Crews change the drone's battery through an opening on top of its pod, and this part covers it. It must lift off without tools, shed rain and carry a satellite antenna.

Lengths run forward from the opening's rear edge, heights from its side edges. The opening is 310 mm long. At the rear the pod is 149 mm wide at these edges and its spine is 60 mm up; at the front, 72 mm and 21 mm. The pod's wall is 1.4 mm thick. Inside each wall runs a rail 10 mm wide whose top is 6 mm below the edge; it ends at 280 mm. The battery stands over 15 mm inside the rails, and the floor below has drains. At the rear a frame reaches 1.5 mm into the opening, 1.5 mm under the skin; at the front the nose's tongue reaches 13 mm in, 1.6 mm under the skin.

Two turning catches pivot on the spine, 13 mm outside each end. Their undersides lie 0.8 mm above the skin at the pivot, and they reach 22 mm from it.

The antenna is 38 mm across, weighs 25 g and has an M10 stud 11 mm long with a 5 mm nut. It stands level on the spine at 156 mm.

Air at 20 m/s lifts the cover with about 10 N. We build 100 a year.

Ten newtons is little, so fit and rain decide the shape. Sintered PA12 gives the double curve, the lips and the antenna's foot in one piece without a mould; paint seals it.

The shell is 1.4 mm thick and leaves a 0.5 mm gap round its edge. Along each side a 1 mm lip stands 0.4 mm inside the pod's wall and reaches 6.5 mm below the hatch's edge, down to the rail. It carries the hatch, keeps it from shifting sideways and stops rain that enters the seam from dripping straight in. It does not seal: the water runs down to the rail, and some creeps under the lip and drips off the rail's inner edge, clear of the battery, to the drained floor. The lip ends with the rail, and leaves 19 mm of seam open on each side before the nose's tongue; rain there falls out through the nose's air intake below.

At each end a small cone rises to the level of the catch's underside, 19 mm from its pivot. The catch rides up its slope and then bears on its flat top, which closes the gap between catch and hatch. The front cone is square to the catch, and the spine curves away under it, so it is 2.6 mm high where the rear one is 1.8 mm. At 1.8 mm high and 18 mm from the pivot, its foot would reach 0.6 mm past the hatch's end, across the gap and 0.1 mm into the nose, while its other side would stand 0.4 mm clear of the skin. As it is, its 9 mm foot is sunk in the shell all round, and ends 0.6 mm short of the hatch's end.

The antenna's foot flares from 38 to 50 mm into the skin. Its floor is 4 mm thick, which leaves 7 mm of stud for the nut, and its hole is 10.3 mm.

The part in CadQuery (millimetres):

```python
"""Hatch."""

import math
import cadquery as cq

SIDES = (1, -1)  # left, right
FIT = 0.4
PLY = 3
POD_ROWS = [
    (-373, 27, 143, 197, 170, 2, 2), (-320, 38, 115, 205, 164, 2, 2.3), (-250, 54, 62, 214, 150, 2.1, 3), (-200, 65, 20, 221, 138, 2.1, 3.8),
    (-150, 72, -2, 227, 130, 2.1, 4.5), (-40, 78, -2, 238, 125, 2.2, 4.5), (90, 79, -2, 235, 125, 2.3, 4.5), (220, 78, -2, 230, 128, 2.5, 4.5),
    (305, 75, -2, 226, 132, 2.5, 4.5), (345, 72, 14, 223, 136, 2.5, 4.5), (400, 67, 72, 217, 148, 2.4, 4), (435, 62, 110, 212, 155, 2.3, 3.2),
    (480, 53, 123, 204, 157, 2.2, 2.8), (540, 36, 130, 188, 154, 2.1, 2.4), (575, 20, 137, 169, 151, 2, 2), (594, 5, 143, 153, 148, 2, 2)]
POD_WALL = 1.4
POD_DRAFT = (3, 1.5)
HATCH_X = (220, 530)
HATCH_Z = 170
SEAM = 0.5
TRIM_R = 4.5  # inside corners of the routed openings
LONGERON_Z = 161
HATCH_LIP, LIP_T = (226, 498), 1
LATCH_X = (207, 543)
LATCH_SEAT = 0.8
ANTENNAS = [(376, 222.2), (-250, 217)]
ANTENNA_D = 38
ANTENNA_FLOOR = 4
FOOT_D, FOOT_H = 50, 12  # an antenna's foot flares into the skin


def steps(start, end, count):
    return [start + (end - start) * k / count for k in range(count + 1)]


def solve(rising, low, high):
    for _ in range(40):
        middle = (low + high) / 2
        low, high = (low, middle) if rising(middle) > 0 else (middle, high)
    return middle


def pod_row(x):
    """The row at x, on curves that pass through the given rows and never overshoot them."""
    rates = [[(v - u) / (b[0] - a[0]) for u, v in zip(a, b)] for a, b in zip(POD_ROWS, POD_ROWS[1:])]
    k = min(max(sum(row[0] <= x for row in POD_ROWS) - 1, 0), len(rates) - 1)
    slope = lambda i: [2 * p * q / (p + q) if p * q > 0 else 0 for p, q in zip(rates[max(i - 1, 0)], rates[min(i, len(rates) - 1)])]
    h = POD_ROWS[k + 1][0] - POD_ROWS[k][0]
    t = (x - POD_ROWS[k][0]) / h
    return [(1 + 2 * t) * (1 - t) ** 2 * a + t * (1 - t) ** 2 * h * p + t * t * (3 - 2 * t) * b + t * t * (t - 1) * h * q
            for a, b, p, q in zip(POD_ROWS[k], POD_ROWS[k + 1], slope(k), slope(k + 1))]


def pod_point(x, angle, inset=0):
    """On the left side, from the keel (-90) to the spine (90)."""
    if inset:
        here, nudge = pod_point(x, angle), math.copysign(0.01, -angle)
        around = (pod_point(x, angle + nudge) - here) * (1 / nudge)
        out = around.cross(pod_point(x + 0.01, angle) - here).normalized()
        flat = cq.Vector(0, out.y if abs(angle) < 90 else 0, out.z)
        return here - flat * (inset / flat.Length ** 2)
    _, half, keel, top, widest, above, below = pod_row(x)
    c, s, n = math.cos(math.radians(angle)), math.sin(math.radians(angle)), above if angle > 0 else below
    r = (abs(c) ** n + abs(s) ** n) ** (-1 / n)
    y = half * r * c
    return cq.Vector(x, y, widest + r * s * (top - widest if angle > 0 else widest - keel) - y * s * math.tan(math.radians(POD_DRAFT[angle > 0])))


def pod_half_width(x, z, inset=0):
    return pod_point(x, solve(lambda angle: pod_point(x, angle, inset).z - z, -90, 90), inset).y


def pod_side(x, inset=0, hand=1):
    points = [cq.Vector(p.x, hand * max(p.y, 0), p.z) for p in (pod_point(x, angle, inset) for angle in steps(-90, 90, 16))]
    keel, spine = (math.tan(math.radians(draft)) for draft in POD_DRAFT)
    tangents = [cq.Vector(0, hand, keel) * abs(points[1].y), cq.Vector(0, -hand, spine) * abs(points[-2].y)]
    return cq.Edge.makeSpline(points, tangents, parameters=list(range(len(points))), scale=False)


def pod_wire(x, inset=0):
    return cq.Wire.assembleEdges([pod_side(x, inset, hand) for hand in SIDES])


def pod_stations(start, end):
    """They run on past both ends, so that the surface is fair where it is cut."""
    pitch = 11
    start, end = start - 2 * pitch, end + 2 * pitch
    return steps(start, end, round((end - start) / pitch))


def pod_body(start, end, inset=0):
    loft = cq.Solid.makeLoft([pod_wire(x, inset) for x in pod_stations(start, end)])
    span = cq.Workplane("XY").box(end - start, 200, 260, centered=(False, True, False)).translate((start, 0, -10))
    return cq.Workplane(obj=loft).intersect(span)


def latch_place(k):
    """On the spine, square to it; x points at the hatch."""
    x = LATCH_X[k]
    way = (pod_point(x + 0.5, 90) - pod_point(x - 0.5, 90)).normalized()
    return cq.Location(cq.Plane(pod_point(x, 90), way * SIDES[k], cq.Vector(-way.z, 0, way.x)))


def add_antenna_foot(body, k):
    x, z = ANTENNAS[k]
    foot = cq.Solid.makeCone(FOOT_D / 2, ANTENNA_D / 2, FOOT_H, cq.Vector(x, 0, z - FOOT_H))
    hollow = cq.Solid.makeCone(FOOT_D / 2 - 2, ANTENNA_D / 2, FOOT_H - ANTENNA_FLOOR, cq.Vector(x, 0, z - FOOT_H))
    hole = cq.Workplane("XY", origin=(x, 0, z - 20)).circle(10.3 / 2).extrude(21)
    return body.union(cq.Workplane(obj=foot)).cut(cq.Workplane(obj=hollow)).cut(hole)


def make_hatch():
    """x runs forward and z up: the opening's rear edge is at x = 220, its side edges at z = 170.
    The lips stand on the rails, behind the side seams, and keep rain from dripping straight in."""
    start, end = HATCH_X[0] + SEAM, HATCH_X[1] - SEAM
    edge = [(x, pod_half_width(x, HATCH_Z, POD_WALL + FIT)) for x in steps(*HATCH_LIP, 12)]
    inner = [(x, y - LIP_T) for x, y in reversed(edge)]
    parameters = list(range(len(edge)))
    lip = (
        cq.Workplane("XY", origin=(0, 0, LONGERON_Z + PLY))
        .spline(edge, parameters=parameters)
        .lineTo(*inner[0])
        .spline(inner, parameters=parameters)
        .close()
        .extrude(30)
        .intersect(pod_body(start - 2, end + 2, FIT))
    )

    opening = (
        cq.Workplane("XY")
        .box(400, 200, 90, centered=(False, True, False))
        .edges("|Y")
        .fillet(TRIM_R)
        .translate((start, 0, HATCH_Z + SEAM))
        .union(
            cq.Workplane("XY")
            .box(20, 200, 70, centered=(False, True, False))
            .translate((start - 5, 0, HATCH_Z + SEAM + 10))
        )
    )
    hatch = (
        pod_body(start, end)
        .cut(pod_body(start - 2, end + 2, POD_WALL))
        .intersect(opening)
        .union(lip)
        .union(lip.mirror("XZ"))
    )
    hatch = add_antenna_foot(hatch, 0)
    for k, height in enumerate((1.8, 2.6)):  # the catches ride up on these; the spine curves away under the front one
        ramp = cq.Solid.makeCone(4.5, 2, height)
        place = latch_place(k) * cq.Location(cq.Vector(19, 0, LATCH_SEAT - height))
        hatch = hatch.union(cq.Workplane(obj=ramp.moved(place)))
    return hatch


result = make_hatch()
```
